Base of a rail carriage that carries a column with a robot boom. x runs along the rail; zero is the column's axis.

- Six guide blocks 140 x 86 at x = −630, −100, 430 and y = −680, 480: four M10 threads each on a 60 square, oil port 55 mm toward +x; a cured bedding layer, 3.5 mm thick, lies between them and this part
- Column foot: eight 22 mm holes at x = ±212, y = −320, −130, 60, 250; up to 4 kN pull each
- Gearbox above, at (−549, −516): its nose, 130 across, and its screw heads, 133 square over all, reach down into this part, and its pinion passes through; its mount has four M12 screws, 200 x 70 apart, centred 25 toward +y, and shifts 3 mm either way along y to set the backlash
- Limit switch M18x1 at (0, 372); 10 mm mastering pin at (−150, 372)
- Lubricating pinion's M12 axle at (−361, −534)
- On top, oil distributor at (−274, −450) and the rail encoder's battery box at (−560, −130): two M5 screws each, 94 and 74 mm apart along x, that reach 10 mm into this part
- Two hollow stiffeners below at x = ±130
- Rail covers: inner faces at y = −743 and 543
- 60 a year

Everything on the carriage meets in this plate, so I make it one flat piece of 25 mm S235, 1,320 x 1,240. It is plasma cut and drilled in a jig. The bedding takes up its unevenness, so no face is milled.

The thickness comes from the threads. The column's M20 screws get 25 mm, or 1.25 diameters, and no nuts are needed underneath. The drive's M12, the switch and the lubricating pinion's axle are tapped straight in too.

A window 148 square leaves 7.5 mm round the gearbox's screw heads, so the drive can be shifted to set the backlash. Each block gets four 11 mm holes and an M6 oil port above its own. The mastering hole is reamed through.

The plate stops 23 mm short of the rail covers. That leaves only 4.5 mm between the outermost block holes and the edge. I accept it because the screws clamp and don't pull sideways toward that edge.

CAD program (CadQuery, mm):

```python
"""Carriage plate."""

import math
import cadquery as cq

EDGE_BREAK = 0.3
PITCH = {3: 0.5, 4: 0.7, 5: 0.8, 6: 1, 8: 1.25, 10: 1.5, 12: 1.75, 16: 2, 18: 1, 20: 2.5}  # ISO 261
TAP_DRILL = {3: 2.5, 4: 3.3, 5: 4.2, 6: 5, 8: 6.8, 10: 8.5, 12: 10.2, 16: 14, 18: 17, 20: 17.5}
CLEAR = {3: 3.4, 4: 4.5, 5: 5.5, 6: 6.6, 8: 9, 10: 11, 12: 13.5, 16: 18, 20: 22}  # ISO 273


def corners(wide, high, centre=(0, 0)):
    return tuple((centre[0] + u * wide / 2, centre[1] + v * high / 2) for u, v in ((-1, -1), (1, -1), (1, 1), (-1, 1)))


DOWEL_D = 10

BEAM_SIZE = 200
CARRIAGE_T = 25
FOOT_BOLTS, FOOT_BOLT = [(x, y) for x in (-212, 212) for y in (-320, -130, 60, 250)], 20
GUIDE_PITCH = 105
BEAM_HOLES = 57
BEAM_L = BEAM_HOLES * GUIDE_PITCH
RAIL_X = (-2500, -2500 + 2 * BEAM_L)
RAIL_MIDDLE, RAIL_W = -100, 1270
BEAM_Y = [RAIL_MIDDLE + side * (RAIL_W - BEAM_SIZE) / 2 for side in (-1, 1)]
GUIDE_OUT, RACK_IN = 45, 55  # from the middle of a beam
GUIDE_Y = [BEAM_Y[0] - GUIDE_OUT, BEAM_Y[1] + GUIDE_OUT]
RACK_MODULE = 3
RACK_W = 29
RACK_BACK = 10
RACK_PITCH_Y = BEAM_Y[0] + RACK_IN - RACK_BACK + RACK_W - RACK_MODULE
SENSOR_AT, SENSOR_D = (0, 372), 18  # limit switch
DOG_ZERO = (-150, SENSOR_AT[1])  # a pin through the carriage masters the rail here
BLOCK_X = (-630, -100, 430)
BLOCK_HOLES, BLOCK_SCREW = corners(60, 60), 10
BLOCK_PORT = (55, 0)  # fed from above, through the carriage plate
CARRIAGE_X = (-760, 560)
CARRIAGE_Y = (-720, 520)
RAIL_PINION_TEETH = 32
DRIVE_AT = (RAIL_X[0] + 207 * math.pi * RACK_MODULE, RACK_PITCH_Y + RACK_MODULE * RAIL_PINION_TEETH / 2)
DRIVE_BOLT = 12
DRIVE_BOLTS = corners(200, 70, (0, 25))
GEARBOX_W = 142
FELT_PINION_TEETH = 20
FELT_AXLE = 12
FELT_AT = (DRIVE_AT[0] + 20 * math.pi * RACK_MODULE, RACK_PITCH_Y + RACK_MODULE * FELT_PINION_TEETH / 2)
OIL_PORTS, OIL_PORT, OIL_PORT_DEPTH = [(x + BLOCK_PORT[0], y) for y in GUIDE_Y for x in BLOCK_X], 6, 9
DISTRIBUTOR_AT, DISTRIBUTOR_SIZE, CELL_BOX_AT, CELL_BOX_SIZE = (-274, -450), (110, 30, 30), (-560, -130), (90, 30, 25)  # the cell keeps the rail's encoder counting
UNIT_SCREWS = [
    (at[0] + side * (size[0] - 16) / 2, at[1])
    for at, size in ((DISTRIBUTOR_AT, DISTRIBUTOR_SIZE), (CELL_BOX_AT, CELL_BOX_SIZE))
    for side in (1, -1)
]
UNIT_SCREW, UNIT_SCREW_DEPTH = 5, 13

gearbox_opening = (
    cq.Workplane("XY")
    .moveTo(*DRIVE_AT)
    .rect(GEARBOX_W + 6, GEARBOX_W + 6)
    .extrude(CARRIAGE_T)
    .edges("|Z")
    .fillet(12)
)

plate = (
    cq.Workplane("XY")
    .moveTo(sum(CARRIAGE_X) / 2, sum(CARRIAGE_Y) / 2)
    .rect(CARRIAGE_X[1] - CARRIAGE_X[0], CARRIAGE_Y[1] - CARRIAGE_Y[0])
    .extrude(CARRIAGE_T)
    .edges("|Z")
    .fillet(10)
    .cut(gearbox_opening)
    .faces("<Z or >Z")
    .edges()
    .chamfer(EDGE_BREAK)
)

plate = (
    plate.faces(">Z")
    .workplane(origin=(0, 0, CARRIAGE_T))
    # block screws
    .pushPoints([(x + u, y + v) for x in BLOCK_X for y in GUIDE_Y for u, v in BLOCK_HOLES])
    .hole(CLEAR[BLOCK_SCREW])
    # column bolts
    .pushPoints(FOOT_BOLTS)
    .hole(FOOT_BOLT)
    # drive bolts
    .pushPoints([(DRIVE_AT[0] + u, DRIVE_AT[1] + v) for u, v in DRIVE_BOLTS])
    .hole(DRIVE_BOLT)
    # limit switch
    .pushPoints([SENSOR_AT])
    .hole(SENSOR_D)
    # zero pin
    .pushPoints([DOG_ZERO])
    .hole(DOWEL_D)
    # felt pinion
    .pushPoints([FELT_AT])
    .hole(FELT_AXLE)
    # oil ports, with the drilled way on
    .pushPoints(OIL_PORTS)
    .cboreHole(TAP_DRILL[OIL_PORT], OIL_PORT, OIL_PORT_DEPTH)
    # unit screws
    .pushPoints(UNIT_SCREWS)
    .cboreHole(TAP_DRILL[UNIT_SCREW], UNIT_SCREW, UNIT_SCREW_DEPTH, UNIT_SCREW_DEPTH + 2 * PITCH[UNIT_SCREW])
)

result = plate
```
